To roll a robot's gripper, a small stepper turns it directly, and this piece joins the two. Distances run from the motor's mounting face. The motor's shaft is 5 mm thick and 20 mm long, with a flat 2 mm from the axis that starts at 3 mm. A fixed shelf ends at 5 mm. The gripper's back plate begins at 16.5 mm; it is 4.5 mm thick, has a 5.4 mm centre hole and four countersunk M3 holes on an 18 mm circle. Stop screws pass round the axis and leave a room 31 mm across. The motor holds 0.26 N m. With the tool level, gripper and 500 g payload bend the joint at the back plate with about 0.46 N m. Ten arms are built a year, for classrooms, and students should be able to take the gripper off with a hex key.

I turn a flanged hub from 6061-T6, because a print would loosen round a 5 mm shaft under a set screw.

The bore is reamed to 5 mm so that the gripper doesn't wobble. The hub starts 0.5 mm clear of the shelf and is 11 mm long. Its first 7 mm are 12 mm across, which gives the M3 set screw 3.5 mm of wall, or seven turns of thread. The screw sits 9.3 mm from the motor's face, presses on the flat and is reached from the side.

The flange is 24 mm across and 4 mm thick, inside the stop screws' room. It has four tapped M3 holes on the 18 mm circle. Tipping about the flange's edge, 0.46 N m pulls the most loaded screw with only about 13 N. The shaft runs on through the hub into the back plate's hole, which guides the gripper into place.

The part in FreeCAD (millimetres):

```python
"""Roll hub. Z runs outward along the motor's shaft, and the motor's mounting face lies at z = 41."""

import math
import FreeCAD as App
import Part
from FreeCAD import Vector

M3 = 3
EDGE = 0.3
ROLL_HUB_Z, ROLL_HUB_D, ROLL_FLANGE_D, ROLL_SCREW_R, ROLL_SET_Z = (46.5, 53.5, 57.5), 12, 24, 9, 50.3


def polar(r, angle):
    return r * math.cos(math.radians(angle)), r * math.sin(math.radians(angle))


def ring_of(r, count, start=0):
    return [polar(r, start + 360 * k / count) for k in range(count)]


def drill(shape, spots, d, z0, z1):
    return shape.cut([Part.makeCylinder(d / 2, z1 - z0, Vector(x, y, z0)) for x, y in spots])


def cross_hole(shape, d, z, r0, r1, angle=0):
    x, y = polar(r0, angle)
    direction = Vector(*polar(1, angle), 0)
    return shape.cut(Part.makeCylinder(d / 2, r1 - r0, Vector(x, y, z), direction))


def contour(steps):
    """(r, z) along a turned outside or bore, from steps (d, z0, z1) in rising z; the outer corners are broken."""
    points = []
    for k, (d, z0, z1) in enumerate(steps):
        r, (below, above) = d / 2, [steps[j][0] / 2 if 0 <= j < len(steps) else 0 for j in (k - 1, k + 1)]
        points += [(max(r - EDGE, below), z0), (r, z0 + EDGE)] if below < r else [(r, z0)]
        points += [(r, z1 - EDGE), (max(r - EDGE, above), z1)] if above < r else [(r, z1)]
    return list(dict.fromkeys(points))


def turned(steps, bore):
    """The half section of a turned piece, to be revolved about Z."""
    z0, z1, r = steps[0][1], steps[-1][2], bore / 2
    inside = [(r + EDGE, z1), (r, z1 - EDGE), (r, z0 + EDGE), (r + EDGE, z0)]
    points = [Vector(x, 0, z) for x, z in contour(steps) + inside]
    return Part.Face(Part.makePolygon(points + points[:1]))


ROLL_SCREWS = ring_of(ROLL_SCREW_R, 4, 45)
ROLL_HUB = [(ROLL_HUB_D, ROLL_HUB_Z[0], ROLL_HUB_Z[1]), (ROLL_FLANGE_D, ROLL_HUB_Z[1], ROLL_HUB_Z[2])]
ROLL_BORE = 5

part = turned(ROLL_HUB, ROLL_BORE).revolve(Vector(0, 0, 0), Vector(0, 0, 1), 360)
part = drill(part, ROLL_SCREWS, M3, *ROLL_HUB_Z[1:])
part = cross_hole(part, M3, ROLL_SET_Z, 0, ROLL_HUB_D, 90)

result = part
Part.show(result)
```
